- Where it sits: on the outer face of an end block, between the block and a handwheel that turns an adjusting screw.
- What it does: closes the open end of the screw's bush bore, 16 mm in diameter, against dust and cleaning cloths.
- Datum: screw axis on the block's outer face; x rearward, y up.
- The screw's journal, 12 mm, passes through and turns.
- M4 threads in the block at x −24 and 14, y ±42, 8.5 mm deep.
- The handwheel's hub, 26 mm in diameter, begins 4 mm from the face; its rim, 88 mm in diameter, begins at 8 mm.
- The block's face is free from x −40 to 23; beyond that is a pocket.
- No load. 120 a year.

Nothing loads this plate, so the room under the handwheel sets its thickness. Sheet of 3.04 mm leaves just under 1 mm to the turning hub. Low button heads on the M4 screws stay 2.8 mm clear of the rim.

It is a flat blank of 6061, laser-cut with all its holes and painted, with no further machining. The journal's hole is 13 mm, which leaves 0.5 mm all round: the screw never rubs, and the 16 mm bush bore is still covered.

The outline follows from the threads. With 7 mm from each screw's centre to the edge it becomes 52 × 98 mm, centred at x −5. Its rear edge is then at x 21, 2 mm short of the pocket. The corners are rounded to 4 mm because a hand on the wheel can touch them.

The part in CadQuery (millimetres):

```python
"""End cover. Over the width screw's bush, behind each handwheel."""

import cadquery as cq

SHEET = 3.04
END_COVER, END_COVER_X, END_COVER_HOLES = (52, 98), -5, (38, 84)
JOURNAL_D = 12
CLEAR = {2.5: 2.9, 3: 3.4, 4: 4.5, 5: 5.5, 6: 6.6, 8: 9}

result = (
    cq.Workplane("XY")
    .center(END_COVER_X, 0)
    .rect(*END_COVER)
    .extrude(SHEET)
    .edges("|Z")
    .fillet(4)
    .faces(">Z")
    .workplane(origin=(0, 0, SHEET))
    .hole(JOURNAL_D + 1)
    .faces(">Z")
    .workplane(origin=(END_COVER_X, 0, SHEET))
    .rarray(*END_COVER_HOLES, 2, 2)
    .hole(CLEAR[4])
)
```
